- Carries a display figure's nodding face on a turning block.
- Datum: nod axis, left to right; vertical pan axis 36 mm behind.
- Block: underside 82 mm below datum; four M4 threads 21 mm either side of the pan axis, 15 before and 13 behind; a fixed 16 mm collar comes up to its underside on the pan axis. Its two bearings, 28 mm across, end flush with the underside and can drop out there: this part must hold their outer rings in.
- Fixed 5 mm pin, 19 mm before the pan axis, top 82.4 mm below datum, stops the head at ±65°.
- Fixed flange below: 46 mm across, top 87 mm below datum.
- Face: 60 mm friction discs seat 53 mm either side, with an M6 stud on the axis, an M4 stop screw 24 mm below, and M3 screws 15 below, 13 before and behind.
- Rear housing: M3 screws each side, 62 below and 14 behind, 73 below and 1 before.
- Loads: 100 N sideways at the nod axis; 3 N m about the pan axis.
- 40 a year.

A floor and two uprights make a U, so this is one 2 mm sheet with two bends. If one upright took the whole 100 N, it would bend at its foot with 100 × 80 / (96 × 2² / 6) = 125 MPa, below the yield of 5052-H32. That is why the uprights start at the full 96 mm and narrow only higher up, to 28 mm at the top, where the moment has gone.

The floor lies under the bearing block. Its screw heads, 2.2 mm high, still clear the flange by 0.8 mm. A 24 mm hole passes the collar, and its rim reaches 2 mm under the lower bearing's outer ring, which keeps the bearings in the block and the head from lifting off.

The pan stop costs no extra piece: an arc slot, 5.6 mm wide at a radius of 19 mm, ends on the pin at ±65°. At 3 N m the pin pushes with 158 N.

Two millimetres are too thin for good threads, so the uprights have holes for clinch nuts: M6 on the axis, M4 for the stop, and four M3 for disc and housing.

The model, in FreeCAD:

```python
"""Head chassis. z = 0 is the floor's underside, 84 mm below the nod axis; the front is toward -y."""

import math
import FreeCAD as App
import Part
from FreeCAD import Vector

SIDE_NAME = {1: "left", -1: "right"}  # the figure's own
SIDES = tuple(SIDE_NAME)
CLEAR = {2: 2.2, 2.5: 2.7, 3: 3.4, 4: 4.5, 5: 5.5, 6: 6.6, 8: 9}
CLINCH_HOLE = {2.5: 4.2, 3: 4.2, 4: 5.4, 5: 6.4, 6: 8.7}
PLATE = 2
NECK_TOP = 1574
PAN_STOP = 65
PAN_PIN = 5
PAN_PIN_R = 19
BLOCK_Z = 11
LIP_D = 24
BLOCK_SCREWS = [(s * 21, y) for s in SIDES for y in (-15, 13)]
EAR_Y, EAR_Z = -36, 1667
CHASSIS_HALF, CHASSIS_Y, CHASSIS_NOSE = 53, (-38, 58), 14
CHASSIS_Z = NECK_TOP + BLOCK_Z - PLATE - EAR_Z
TILT_DISC_SCREWS = [(15, 13), (15, -13)]
TILT_PIN_R = 24
HOUSING_SCREWS = [(14, -62), (-1, -73)]


def edges_at(shape, *centres):
    """The edges whose middles are at the given points."""
    return [e for e in shape.Edges if any((e.CenterOfMass - c).Length < 0.01 for c in centres)]


def polar(radius, angle):
    a = math.radians(angle)
    return Vector(radius * math.cos(a), radius * math.sin(a), 0)


def slot_sweep(radius, width, pin, travel):
    """Half the arc of a slot whose ends stop a pin at +-travel."""
    return travel - math.degrees((width - pin) / 2 / radius)


def stop_slot(radius, width, pin, middle, travel):
    half = slot_sweep(radius, width, pin, travel)
    start, end = middle - half, middle + half
    inner, outer = radius - width / 2, radius + width / 2
    start_tip = polar(radius, start) + polar(width / 2, start - 90)
    end_tip = polar(radius, end) + polar(width / 2, end + 90)
    arcs = [
        Part.Arc(polar(outer, start), polar(outer, middle), polar(outer, end)),
        Part.Arc(polar(outer, end), end_tip, polar(inner, end)),
        Part.Arc(polar(inner, end), polar(inner, middle), polar(inner, start)),
        Part.Arc(polar(inner, start), start_tip, polar(outer, start)),
    ]
    return Part.Face(Part.Wire([arc.toShape() for arc in arcs]))


CHASSIS_NUTS = [*HOUSING_SCREWS, *((y, -down) for down, y in TILT_DISC_SCREWS)]


def head_chassis_blank():
    """The floor has the pan's stop slot; the uprights carry the tilt studs. y from the tilt axis."""
    root, (front, back) = CHASSIS_Z + 2 * PLATE, CHASSIS_Y
    length, middle = back - front, (front + back) / 2

    # side outline across the full width, with its corners rounded
    upright = [(front, CHASSIS_Z), (front, root + 20, 10), (-CHASSIS_NOSE, CHASSIS_NOSE, 12), (CHASSIS_NOSE, CHASSIS_NOSE, 12), (back, root + 20, 10), (back, CHASSIS_Z)]
    points = [Vector(-CHASSIS_HALF, p[0], p[1] - CHASSIS_Z) for p in upright]
    body = Part.Face(Part.makePolygon(points + points[:1])).extrude(Vector(2 * CHASSIS_HALF, 0, 0))
    for y, z, radius in (p for p in upright if len(p) == 3):
        body = body.makeFillet(radius, edges_at(body, Vector(0, y, z - CHASSIS_Z)))

    # outside of the bends
    body = body.makeFillet(2 * PLATE, edges_at(body, *(Vector(s * CHASSIS_HALF, middle, 0) for s in SIDES)))

    # space between the uprights, with the inside of the bends
    x = CHASSIS_HALF - PLATE
    space = Part.makeBox(2 * x, length + 2, CHASSIS_NOSE - CHASSIS_Z, Vector(-x, front - 1, PLATE))
    space = space.makeFillet(PLATE, edges_at(space, *(Vector(s * x, middle, PLATE) for s in SIDES)))
    body = body.cut(space)

    # floor
    holes = [(0, -EAR_Y, LIP_D), *((u, v - EAR_Y, CLEAR[4]) for u, v in BLOCK_SCREWS)]
    cuts = [Part.makeCylinder(d / 2, PLATE + 2, Vector(u, v, -1)) for u, v, d in holes]
    slot = stop_slot(PAN_PIN_R, PAN_PIN + 0.6, PAN_PIN, 270, PAN_STOP)
    cuts.append(slot.translated(Vector(0, -EAR_Y, -1)).extrude(Vector(0, 0, PLATE + 2)))

    # uprights
    holes = [(0, 0, CLINCH_HOLE[6]), (0, -TILT_PIN_R, CLINCH_HOLE[4]), *((y, z, CLINCH_HOLE[3]) for y, z in CHASSIS_NUTS)]
    for y, z, d in holes:
        cuts.append(Part.makeCylinder(d / 2, 2 * CHASSIS_HALF + 2, Vector(-CHASSIS_HALF - 1, y, z - CHASSIS_Z), Vector(1, 0, 0)))
    return body.cut(cuts)


result = head_chassis_blank()
Part.show(result)
```
